At the closed end of a cornet's main tuning slide, the air must turn back from one leg to the other. Each leg ends in a ferrule of 12.03 mm bore that takes 3 mm of this piece, and the legs, 12 mm outside with an 11 mm air bore, slide in two fixed parallel tubes of 12.03 mm bore whose axes are 67.5 mm apart. The player sets the slide by hand and it must then stay there by friction alone, greased and in moist breath at 0.15 bar; the yearly need is 3,000.

Friction has to come from the legs, and this piece sets their distance. I make it 67.6 mm between axes, so each leg stands 0.05 mm outward of its fixed tube's axis. The play takes up 0.015 mm of that; the other 0.035 mm springs the leg against the wall, and the slide keeps its place. Bending alone doesn't hold such a size. Each crook is therefore set by hand until its ends enter the ferrules without force, with the legs on two parallel mandrels 67.6 mm apart, and is soldered there.

It is drawn brass C260 tube, 12 mm outside with a 0.5 mm wall, which continues the 11 mm bore without a step. The turn is made of two quarter bends of 24.7 mm radius with 18.2 mm of straight between them. A single half circle would have a radius of 33.8 mm and stand 9 mm further out; the straight also gives the bender something to grip for the second bend. The outer wall stretches by 6/24.7 = 24%, which soft brass takes when the tube is filled.

Each end has 5 mm of straight: 3 mm for the ferrule and 2 mm outside it, so the curve doesn't start in the joint.

The model, in CadQuery:

```python
"""Main crook."""

import cadquery as cq

MAIN_TUBE = 12
WALL = 0.5
LAP = 3
SPREAD = {"First": 0, "Second": 0.025, "Third": 0, "Main": 0.05}  # slides that are thrown in play run free, and grease holds them at rest; the legs of those that stay set are sprung so far outward
LEFT_X = -24
RIGHT_X = 43.5
MAIN_R = 24.7

centre_line = (
    cq.Workplane("XY")
    .hLine(LAP + 2)
    .tangentArcPoint((MAIN_R, -MAIN_R))
    .vLine(-(RIGHT_X - LEFT_X + 2 * SPREAD["Main"] - 2 * MAIN_R))
    .tangentArcPoint((-MAIN_R, -MAIN_R))
    .hLine(-(LAP + 2))
)

result = (
    cq.Workplane("YZ")
    .circle(MAIN_TUBE / 2)
    .circle(MAIN_TUBE / 2 - WALL)
    .sweep(centre_line)
)
```
